On a turning M4 × 0.7 steel screw, this nut slides without turning and pulls the link that bends a finger of a robotic hand. It runs, greased, in a 7 mm aluminium bore round the screw, with a 5.2 mm wide slot open to one side; 5 mm from the screw's axis, in the slot's middle, a 2 mm pin joins it to a link 2 mm thick with an eye of 2.2 mm radius. Measured along the screw from that pin, its leading end must meet a flat stop at 7.5 mm and has 5 mm free behind, and in the worst knock the link pulls forward with 835 N; each hand holds five, so 10,000 are needed a year.

It is a nut and a plain bearing in one, against steel and aluminium, so I mill it from phosphor bronze. Guide faces and thread are cut in one set-up, because they must run true to each other.

The link pulls 5 mm off the axis and tries to tip the piece. I use nearly all the length there is, 12 mm: the tipping force at its ends is then about 835 × 5 / 12 = 350 N, and about 15 turns of thread share the pull when the finger is straight. The round body is 6.94 mm, for 0.06 mm of play.

A 5.1 mm tongue in the slot stops rotation, and a 2.2 mm fork in it takes the link. The pin's hole is 1.99 mm, to grip the pin. Hollows where tongue and body meet keep the corners off the slot's edges.

The fork's floor must clear the link's eye, which leaves only 0.7 mm of bronze beside the thread. That is the weak spot.

The part in CadQuery (millimetres):

```python
"""Slider."""

import cadquery as cq

FORK_GAP = 2.2
EYE_R = 2.2
DRIVE_T = 12
GUIDE_D = 7
GUIDE_SLOT = 5.2
SCREW_D = 4
SLIDER_H, SLIDER_PIN_Y, SLIDER_PIN_Z, SLIDER_CHAMFER, SLIDE_PLAY = 12, 5, 4.5, 0.5, 0.06
PIN_D = 2
LIGHT_PRESS = 0.01
PIN_LEAD_IN = 0.15
SINK_RUN = 4  # the countersink's cone is drawn this many times its depth, to run out past the cheek


def cross_hole(centre, diameter, width, chamfer):
    """A hole along x through cheeks that are width across, with both mouths chamfered."""
    r, inner, out = diameter / 2, width / 2 - chamfer, SINK_RUN * chamfer
    return (
        cq.Workplane("XY", origin=(0, *centre))
        .polyline([(-inner - out, 0), (inner + out, 0), (inner + out, r + out), (inner, r), (-inner, r), (-inner - out, r + out)])
        .close()
        .revolve(360, (0, 0, 0), (1, 0, 0))
    )


SLIDER_FORK_Y = SLIDER_PIN_Y - EYE_R - 0.1
SLIDER_HOLE = ((SLIDER_PIN_Y, 0), PIN_D - LIGHT_PRESS, GUIDE_SLOT - 0.1, PIN_LEAD_IN)

d, low = GUIDE_D - SLIDE_PLAY, -SLIDER_PIN_Z

# A round body and a tongue, relieved where they meet.
body = cq.Workplane("XY", origin=(0, 0, low)).circle(d / 2).extrude(SLIDER_H).edges("%CIRCLE").chamfer(SLIDER_CHAMFER)
tongue = cq.Workplane("XY").box(GUIDE_SLOT - 0.1, SLIDER_PIN_Y + EYE_R, 2 * EYE_R, centered=(True, False, True))
relief = cq.Workplane("XY").pushPoints([(-3.6, 3), (3.6, 3)]).circle(1.3).extrude(SLIDER_H, both=True)

bore = cq.Workplane("XY").circle(SCREW_D / 2).extrude(SLIDER_H, both=True)
fork = cq.Workplane("XY", origin=(0, SLIDER_FORK_Y, 0)).box(FORK_GAP, DRIVE_T, 2 * SLIDER_H, centered=(True, False, True))

result = body.union(tongue).cut(relief).cut(bore).cut(fork).cut(cross_hole(*SLIDER_HOLE))
```
